Two endless 06B roller chains drive the lift of a pallet carrier, one for the front and one for the rear, at different heights. Each needs a roller that presses on the chain's back and takes up its slack. Yearly need: 400, and one design for both places would please the stores.

Heights are measured down from the underside of the steel deck:

- front chain, middle at 10.65 mm
- rear chain, middle at 27.35 mm
- head of the fixed steel pin that the roller turns on, at 38 mm

The pin is 19.85 mm in diameter. The chain is 13.5 mm wide over its pins, and its plates are 8.2 mm high. It pulls with 524 N at most. When new it bends round the roller by about 73 degrees, which presses the roller with some 620 N. As it stretches, the pin is moved along a slot in the deck; at the slot's end the chain bends by 93 degrees and presses with some 760 N. It runs about 4 s at a time, at up to 0.9 m/s. Nobody will oil it.

The two chain heights add up to 38 mm, exactly the room between deck and pin head. So a roller with its groove off centre fits the front chain one way up and the rear chain turned over.

It is turned from acetal, which runs dry on a steel pin and is quiet under the chain's plates. The bore is 20 mm, 0.15 mm larger than the pin. At 760 N over 20 x 37.7 mm the pressure averages 1.0 MPa, and reaches 2.4 at the end near the chain, which presses 8.35 mm off the bore's middle; wear is to be tested. At 400 a year a lathe needs no mould.

The roller is 37.7 mm high, which leaves 0.3 mm of end play. The groove is 15 mm wide, 0.75 mm more than the chain on each side, and its floor is 44 mm across. The flanges measure 56 mm, so they stand 6 mm up beside the 8.2 mm plates and keep a slack chain in.

The part in OpenSCAD (millimetres):

```openscad
// Chain tensioner. z = 0 is its foot, on the pin's head, and z runs up to the deck, as it sits on the front chain.
// TUB_FOOT and the sizes that end in _Z are heights over the floor.

$fn = 96;

LEAD_IN = 0.5;  // chamfer on the bore and the flanges' outer edges
TUB_FOOT = 200;
DECK_T = 10;
DECK_Z = TUB_FOOT - DECK_T;
TOOTH_T = 5.3;
SPROCKET_Z = 160;
SPROCKET_L = 22;
CHAIN_Z = SPROCKET_Z + SPROCKET_L - TOOTH_T / 2;  // front
TENSIONER_D = 44;
TENSIONER_FLANGE = 56;
TENSIONER_GROOVE = 15;
TENSIONER_Z = 152;
PIN_D = 20;
ROLLER_PLAY = 0.3;

// From the roller's foot. The roller is turned over for the rear chain.
middle = CHAIN_Z - TENSIONER_Z - ROLLER_PLAY / 2;
low = middle - TENSIONER_GROOVE / 2;
high = middle + TENSIONER_GROOVE / 2;
top = DECK_Z - TENSIONER_Z - ROLLER_PLAY;

module tensioner() {
    bore_r = PIN_D / 2;
    flange_r = TENSIONER_FLANGE / 2;
    groove_r = TENSIONER_D / 2;

    rotate_extrude()
        polygon([
            [bore_r, LEAD_IN],
            [bore_r + LEAD_IN, 0],
            [flange_r - LEAD_IN, 0],
            [flange_r, LEAD_IN],
            [flange_r, low],
            [groove_r, low],
            [groove_r, high],
            [flange_r, high],
            [flange_r, top - LEAD_IN],
            [flange_r - LEAD_IN, top],
            [bore_r + LEAD_IN, top],
            [bore_r, top - LEAD_IN]
        ]);
}

tensioner();
```
